A plastic control box on a paint crawler takes its supplies through one 3 mm wall, 128 mm wide. Design the part outside that wall that keeps tugs off it. Positions are (x, height) in mm from the middle of the wall's lower edge, seen from outside.

- Supply socket, M20: (36, 18). Cable gland, M12: (−41, 18).
- Valve behind the wall: ports at (−17, 18), (7, 18), (−5, 37), whose 16 mm seals must sit on the valve itself; M4 screws at (−5, 9), (−23, 40), (13, 40).
- M4 threads in the box's corner posts: (±56, 6) and (±56, 46).

The plug is 28 across and ends 79 from the wall. Hold its 10 mm cable near the plug's axis, about 130 out. The P-clip's seat lies 7.3 below the cable, its M5 screw 13 toward the middle; the air hose's clip shares that screw. Expect 100 N in any direction, rain and paint mist. 12 a year.

One piece does both jobs: a plate that carries the fittings, and a stay folded from it that holds the cable. It is 4.76 mm aluminium 5052-H32, laser-cut, folded once and powder-coated. This grade takes the 8 mm bend well.

The plate is 124 × 52 mm and is screwed to the corner posts, so loads go there and not into the thin wall. The three port holes are 18.5 mm, which lets the 16 mm seals pass through to the valve.

The stay leaves from a foot 5 mm below the box and is folded by 101°. The extra 11° lift the clip's seat to a height of 10 mm at 132 mm out, which puts the cable at 17 mm, against the plug's 18. A square fold would hold it over 20 mm too low.

At 26 mm wide, 100 N across the stay at 127 mm gives 12,700 / 98 = 130 MPa at the bend, under the roughly 195 MPa at which this sheet yields.

The model, in build123d:

```python
"""Inlet plate. x is the brief's, y is its height plus 106, and z runs outward from the wall."""

from functools import cache
from math import dist
from build123d import *

PLATE_5 = 4.76
CLEAR = {3: 3.4, 4: 4.5, 5: 5.5, 6: 6.6, 8: 9, 10: 10.5}
TAB_BEND = 8  # inner radius of tabs that are folded in 4.76 plate
CLIP_REACH = {6: 11.5, 10: 13}


def corners(x, y):
    return [(x, y), (-x, y), (-x, -y), (x, -y)]


BOX_FLOOR = 106
PORT_Z = 124
COUPLING_X = (-17, 7)
SUPPLY_X = 36
METER_GLAND_X = -41
PORT_HOLE = 18.5
VALVE_X = sum(COUPLING_X) / 2
VALVE_BOLTS = [(0, -9), (-18, 22), (18, 22)]
VALVE_PORTS = [*((x - VALVE_X, 0) for x in COUPLING_X), (0, 19)]
INLET_W, INLET_LOW, INLET_TOP = 124, 101, 158
INLET_BOLTS = [(x, (BOX_FLOOR + INLET_TOP) / 2 + z) for x, z in corners(56, 20)]
INLET_HOLES = [([(SUPPLY_X, PORT_Z)], 20.3), ([(METER_GLAND_X, PORT_Z)], 12.3),
               *(([(VALVE_X + x, PORT_Z + z) for x, z in points], d) for points, d in ((VALVE_PORTS, PORT_HOLE), (VALVE_BOLTS, CLEAR[4])))]
STAY_X = 28
STAY_W = 26
STAY_L = 128
STAY_ANGLE = 101
SUPPLY_CABLE_D = 10
STAY_BOLT = (STAY_X - SUPPLY_X + CLIP_REACH[SUPPLY_CABLE_D], STAY_L - 8)
UP = (Align.CENTER, Align.CENTER, Align.MIN)


def anticlockwise(points):
    points = [p for p, q in zip(points, [*points[1:], points[0]]) if dist(p, q) > 1e-6]
    area = sum(p[0] * q[1] - p[1] * q[0] for p, q in zip(points, points[1:] + points[:1]))
    return points if area > 0 else points[::-1]


def outline(points, radius=0, plane=Plane.XY):
    """Sketch of a polygon with rounded corners."""
    with BuildSketch(plane) as sketch:
        Polygon(*anticlockwise(points), align=None)
        if radius:
            fillet(sketch.vertices(), radius)
    return sketch.sketch


def rounds(points, d, low, high, plane=Plane.XY, mode=Mode.ADD):
    """Round bosses between two heights over a plane."""
    with Locations(*[plane.location * Pos(x, y, low) for x, y in points]):
        Cylinder(d / 2, high - low, align=UP, mode=mode)


def holes(points, d, low, high, plane=Plane.XY):
    rounds(points, d, low, high, plane, Mode.SUBTRACT)


def tab_face(root, angle):
    """The inner face of a tab that leaves a plate along the root's y and is folded toward its z."""
    return Plane(root.location * Pos(0, 0, PLATE_5 + TAB_BEND) * Rot(angle, 0, 0) * Pos(0, 0, -TAB_BEND))


def tab_outline(width, length, plane):
    with BuildSketch(plane) as tab:
        Rectangle(width, length, align=(Align.CENTER, Align.MIN))
        fillet(tab.vertices().group_by(Axis.Y)[-1], 4)
    return tab.sketch


def folded_tab(root, angle, width, length):
    edge = outline([(x, PLATE_5 / 2 + z) for x, z in corners(width / 2, PLATE_5 / 2)], plane=Plane(root.location * Plane.XZ.location))
    revolve(edge, Axis(root.offset(PLATE_5 + TAB_BEND).origin, root.x_dir), angle)
    extrude(tab_outline(width, length, tab_face(root, angle)), -PLATE_5)


STAY_ROOT = Plane((STAY_X, INLET_LOW, 0), x_dir=(-1, 0, 0), z_dir=(0, 0, 1))
STAY_FACE = tab_face(STAY_ROOT, STAY_ANGLE)


@cache
def inlet_outline():
    """Flush with the box's floor, but for the foot that the stay is folded from."""
    foot = [(STAY_X + side * (STAY_W / 2 + more), z) for side, more, z in ((-1, 10, BOX_FLOOR), (-1, 3, INLET_LOW), (1, 3, INLET_LOW), (1, 10, BOX_FLOOR))]
    with BuildSketch() as face:
        add(outline([(-INLET_W / 2, BOX_FLOOR), *foot, (INLET_W / 2, BOX_FLOOR), (INLET_W / 2, INLET_TOP), (-INLET_W / 2, INLET_TOP)], 5))
        for points, d in INLET_HOLES + [(INLET_BOLTS, CLEAR[4])]:
            with Locations(*points):
                Circle(d / 2, mode=Mode.SUBTRACT)
    return face.sketch


@cache
def make_inlet_plate():  # bedded on the box's wall in sealant
    with BuildPart() as plate:
        extrude(inlet_outline(), PLATE_5)
        folded_tab(STAY_ROOT, STAY_ANGLE, STAY_W, STAY_L)
        holes([STAY_BOLT], 5, -PLATE_5, 0, STAY_FACE)
    return plate.part


result = make_inlet_plate()
```
